- Hangs under a drone's frame and holds packs, legs and payload.
- Datum: centre of the frame's underside; x across, y along, depths downward.
- Frame screws, M4: (±119, ±50), (±119, ±150), (±119, ±210).
- Arms' screws, M4, with their heads under the frame: (±60, ±269), (±82, ±231), (±112, ±299), (±134, ±261).
- Three 25 mm square beams cross at y ±234 and 120, undersides 120.5 deep, with M4 bolts at x ±90. The two at ±234 carry the legs, the third carries two antenna towers.
- On the beams: a tray 206 x 524, with a nose 46 wide and 15 long at each end, then two packs 130 wide and 78 high.
- Payload bolts, M4: (±95, ±65).
- Below: aerials, M6, at (−20, −118), (74, −118); socket, M12, at (−90, −190); range finder, M3, at (60, 191), (98, 191), its cable at (91, 205).
- End doors: M3 thumb screws through the sides at y ±253, 46.5 deep.
- Loads: 281 N down in flight from packs and payload; 408 N up from each of two legs at x ±245 on landing.
- Outdoors; 100 a year.

One bent sheet makes floor, walls and flanges, with open ends for the packs. I use 1 mm 5052-H32, which takes the 1.5 mm inside bends well, cut by laser and bent to a hat section 220 mm wide and 121.5 mm deep.

In flight, twelve frame screws share 281 N, about 23 N each, which thin flanges bear. A landing on one leg of a beam is worse. It lifts the near wall with 660 N, as worked out below, and pulls the far wall down with 660 - 408 = 252 N. The end screw there takes about half, 130 N. From the edge of its 7.6 mm head to the wall is 5.7 mm, so about 19 mm of flange bends, at 130 x 5.7 x 6 / 19 = 234 MPa. 5052-H32 yields at about 193 MPa, so bare heads won't do: all twelve screws have 12 mm washers, which shorten the lever to 3.5 mm and bring it down to 144 MPa.

The beams slide in from the side through notches 25.6 mm wide. The notches run on through the lower bends and 6 mm into the floor, so that the beams lie flat on it. Their upper edges stand 0.3 mm above the beams. When a landing pushes a beam up, the wall's edge takes it. With one leg of a beam loaded, that is 408 N x 354 / 219 = 660 N, and on 25 x 1 mm it gives 26 MPa.

The edge bears that, but the bare wall above it could buckle. It is 95 mm high, and a strip of it 25 mm wide, pinned at both ends, buckles at π² x 70,000 x 2.08 / 95² = 160 N, a quarter of the load. The sheet beside it helps, but so near the wall's open end I can't count on it for the rest. So each of the four notches at y ±234 has an upright aluminium angle above it, 15 x 15 x 1.5 mm and 92 mm long, held to the wall's outside by three 3.2 mm aluminium rivets. These are 38 mm apart, and over that length the same strip buckles only at π² x 70,000 x 2.08 / 38² = 995 N. One leg stands out at y ±234, and the other lies on the wall towards the middle, clear of the door's screws. Even alone, the angle won't buckle: with 370 mm⁴ about its weakest axis that would take 30 kN, and its 43 mm² yield long before. With all 660 N on its heel, 6.1 mm from its centre of area, it sees 660 / 43 + 660 x 6.1² / 370 = 82 MPa, which 6060-T6 bears. The angle ends just short of the flange's bend, so its rivets would then pass the load back to the wall, at about 220 N each, which they bear too. The model below shows the angles as one with the sheet; the flat blank is cut without them, but with their rivet holes.

The floor's holes for bolts, aerials, socket and cable are cut in the flat blank.

The part in CadQuery (millimetres):

```python
"""Bay. A hat section that hangs under the frame; the three beams pass through its walls.

z counts upward from the ground; the frame's underside, from which the brief gives depths, is at z = 391.5.
"""

import cadquery as cq

ARM_Z = 416  # arm axes above the ground
CLEAR = {2: 2.4, 3: 3.4, 4: 4.5}  # clearance holes
PLATE_T = 1.5
FRAME_H = 46  # clear between the plates
FLOOR_Z = ARM_Z - FRAME_H / 2
UNDER_Z = FLOOR_Z - PLATE_T
SIDE_X = 129
STANDOFF_INSET = 10
SIDE_STATIONS = (-210, -150, -50, 50, 150, 210)
SIDE_STANDOFFS = [(sx * (SIDE_X - STANDOFF_INSET), y) for sx in (1, -1) for y in SIDE_STATIONS]
CLINCH_HOLE = 4.2
PORT_D = 12.2  # for an M12 button or socket
SMALL_GROMMET = (8, 3)
BAY_X, BAY_Y, BAY_Z, BAY_T, BAY_R = 110, 260, 270, 1, 1.5
BAY_FLANGE_X, BAY_FLANGE_Y = 127, 240
BEAM = 25
BEAM_PLAY = 0.6
BEAM_NOTCH = 6
BEAM_Z = BAY_Z + BAY_T + BEAM / 2
BEAM_BOLT_X = 90
LEG_Y = 234
DOOR_SCREW_Y, DOOR_SCREW_Z, DOOR_HOLE = BAY_Y - 7, 345, 4
TRAY_Z = BEAM_Z + BEAM / 2
BRACE, BRACE_T, BRACE_L = 15, 1.5, 92  # upright angles, riveted on above the leg beams to keep the walls from buckling
BRACE_Z = TRAY_Z + BEAM_PLAY / 2  # level with the notches' upper edges
RIVET_HOLE, RIVET_Y, RIVET_PITCH = 3.3, LEG_Y - 8, 38  # for rivets of 3.2
RIVET_ZS = [BRACE_Z + BRACE_L / 2 + k * RIVET_PITCH for k in (-1, 0, 1)]
BUFFERS = [(sx * 95, sy * 65) for sy in (1, -1) for sx in (1, -1)]
PAYLOAD_SOCKET_AT = (-90, -190)
WHIP_PLACES = [(-20, -118), (74, -118)]
WHIP_HOLE = 6.5
RANGER_AT = (79, 227)
RANGER_SCREWS = [(-19, -36), (19, -36)]
RANGER_PORT = (12, -22)
TOWER_Y = 120


def square_of(pitch):
    return [(sx * pitch / 2, sy * pitch / 2) for sx, sy in ((1, 1), (-1, 1), (-1, -1), (1, -1))]


def moved(points, by):
    return [(x + by[0], y + by[1]) for x, y in points]


def along_y(*corners):
    """Picks the edges that run through these (x, z) corners, on both sides of the bay."""
    return lambda e: any(
        abs(abs(e.Center().x) - x) < 0.01 and abs(e.Center().z - z) < 0.01 for x, z in corners
    )


BEAM_YS = (LEG_Y, -LEG_Y, TOWER_Y)
BEAM_BOLTS = [(sx * BEAM_BOLT_X, y) for y in BEAM_YS for sx in (1, -1)]
RANGER_CABLE = moved([RANGER_PORT], RANGER_AT)[0]
BAY_FLOOR_HOLES = [(CLEAR[4], BEAM_BOLTS + BUFFERS), (CLINCH_HOLE, moved(RANGER_SCREWS, RANGER_AT)),
                   (WHIP_HOLE, WHIP_PLACES), (SMALL_GROMMET[0], [RANGER_CABLE]), (PORT_D, [PAYLOAD_SOCKET_AT])]

t = BAY_T
outside = [(BAY_X, BAY_Z), (BAY_X, UNDER_Z - t)]
inside = [(BAY_X - t, UNDER_Z), (BAY_X - t, BAY_Z + t)]
half = [*outside, (BAY_FLANGE_X, UNDER_Z - t), (BAY_FLANGE_X, UNDER_Z), *inside]
bay = (
    cq.Workplane("XZ", origin=(0, BAY_Y, 0))
    .polyline(half + [(-x, z) for x, z in reversed(half)])
    .close()
    .extrude(2 * BAY_Y)
)
bay = bay.edges("|Y").filter(along_y(outside[0], inside[0])).fillet(BAY_R + t)
bay = bay.edges("|Y").filter(along_y(outside[1], inside[1])).fillet(BAY_R)

# the flanges end short of the arms' screws under the frame
bay = bay.cut(
    cq.Workplane(origin=(0, 0, UNDER_Z - t - BAY_R))
    .pushPoints([(0, s * (BAY_FLANGE_Y + BAY_Y)) for s in (1, -1)])
    .rect(3 * BAY_X, 2 * BAY_Y)
    .extrude(5)
)
bay = bay.cut(
    cq.Workplane(origin=(0, 0, TRAY_Z + BEAM_PLAY / 2))
    .pushPoints([(s * (BAY_X - BEAM_NOTCH + 5), y) for y in BEAM_YS for s in (1, -1)])
    .rect(10, BEAM + BEAM_PLAY)
    .extrude(-2 * BEAM)
)

# the angles' legs on the wall; separate pieces, drawn as one with the sheet
bay = bay.union(
    cq.Workplane(origin=(0, 0, BRACE_Z))
    .pushPoints([(sx * (BAY_X + BRACE_T / 2), sy * (LEG_Y - BRACE / 2)) for sx, sy in square_of(2)])
    .rect(BRACE_T, BRACE)
    .extrude(BRACE_L)
)
# their legs that stand out
bay = bay.union(
    cq.Workplane(origin=(0, 0, BRACE_Z))
    .pushPoints([(sx * (BAY_X + BRACE / 2), sy * (LEG_Y - BRACE_T / 2)) for sx, sy in square_of(2)])
    .rect(BRACE, BRACE_T)
    .extrude(BRACE_L)
)

# rivet and door screw holes, through both walls
bay = bay.cut(
    cq.Workplane("YZ", origin=(-BAY_FLANGE_X, 0, 0))
    .pushPoints([(sy * RIVET_Y, z) for sy in (1, -1) for z in RIVET_ZS])
    .circle(RIVET_HOLE / 2)
    .extrude(2 * BAY_FLANGE_X)
)
bay = bay.cut(
    cq.Workplane("YZ", origin=(-BAY_FLANGE_X, 0, 0))
    .pushPoints([(sy * DOOR_SCREW_Y, DOOR_SCREW_Z) for sy in (1, -1)])
    .circle(DOOR_HOLE / 2)
    .extrude(2 * BAY_FLANGE_X)
)

# each screw has a 12 mm washer under its head
bay = bay.cut(
    cq.Workplane(origin=(0, 0, UNDER_Z))
    .pushPoints(SIDE_STANDOFFS)
    .circle(CLEAR[4] / 2)
    .extrude(-t)
)
for d, points in BAY_FLOOR_HOLES:
    bay = bay.cut(cq.Workplane(origin=(0, 0, BAY_Z)).pushPoints(points).circle(d / 2).extrude(t))

result = bay
```
